Four air lines end on the side of a robot's forearm, where users plug in hoses for their tools. The fittings need a carrier that comes off with them, so that the hoses inside can be reached. Datum: the middle of the window behind it.

- Forearm: a flat machined pad with a 24 x 24 mm window and M3 threads at 20 mm above and below the middle.
- Fittings: four bulkhead unions with an M8 x 1 thread 5 mm long, a hexagon 10 mm across flats and 4 mm hose at both ends.
- A signal socket, 15 mm across flats, stands 31 mm forwards and 21 mm up. Keep clear of it.
- 6 bar; each hose pushes outwards with about 8 N.
- It is handled daily and stays in view. 2,000 a year.

A flat plate over the window is enough. It is laser-cut from 4 mm aluminium 5052, tapped, and anodised so that it keeps its looks under daily handling. Four millimetres give each M8 x 1 union four turns of thread, plenty for 8 N.

The unions stand on a 13 mm square. Their hexagons are 11.5 mm over the corners, so neighbours clear each other by 1.5 mm at worst, and all four hose ends drop into the 24 mm window.

The outline is a rounded bar, 50 x 32 mm. It overlaps the window by 4 mm at the sides. At the ends it has room for the two 3.4 mm screw holes, clear of the hexagons. The round ends also keep it more than 8 mm away from the signal socket.

The model, in OpenSCAD:

```openscad
// Air plate.

$fn = 96;

AXIS = [0, 0];
CLEAR_3 = 3.4;

// The corners of a rectangle a x b, anticlockwise.
function corners(at, a, b) =
    [for (s = [[1, -1], [1, 1], [-1, 1], [-1, -1]]) [at[0] + s[0] * a / 2, at[1] + s[1] * b / 2]];

AIR_PLATE_T = 4;
AIR_PLATE = [[0, -9, 16], [0, 9, 16]];  // x, y, r
AIR_PORTS = corners(AXIS, 13, 13);
AIR_PORT_D = 8;
AIR_SCREWS = [[0, -20], [0, 20]];

// The face inside the outline round circles.
module flat_face(circles) {
    hull()
        for (c = circles)
            translate([c[0], c[1]])
                circle(r = c[2]);
}

module holes(d, points) {
    for (p = points)
        translate(p)
            circle(d = d);
}

linear_extrude(height = AIR_PLATE_T)
    difference() {
        flat_face(AIR_PLATE);
        holes(CLEAR_3, AIR_SCREWS);
        holes(AIR_PORT_D, AIR_PORTS);
    }
```
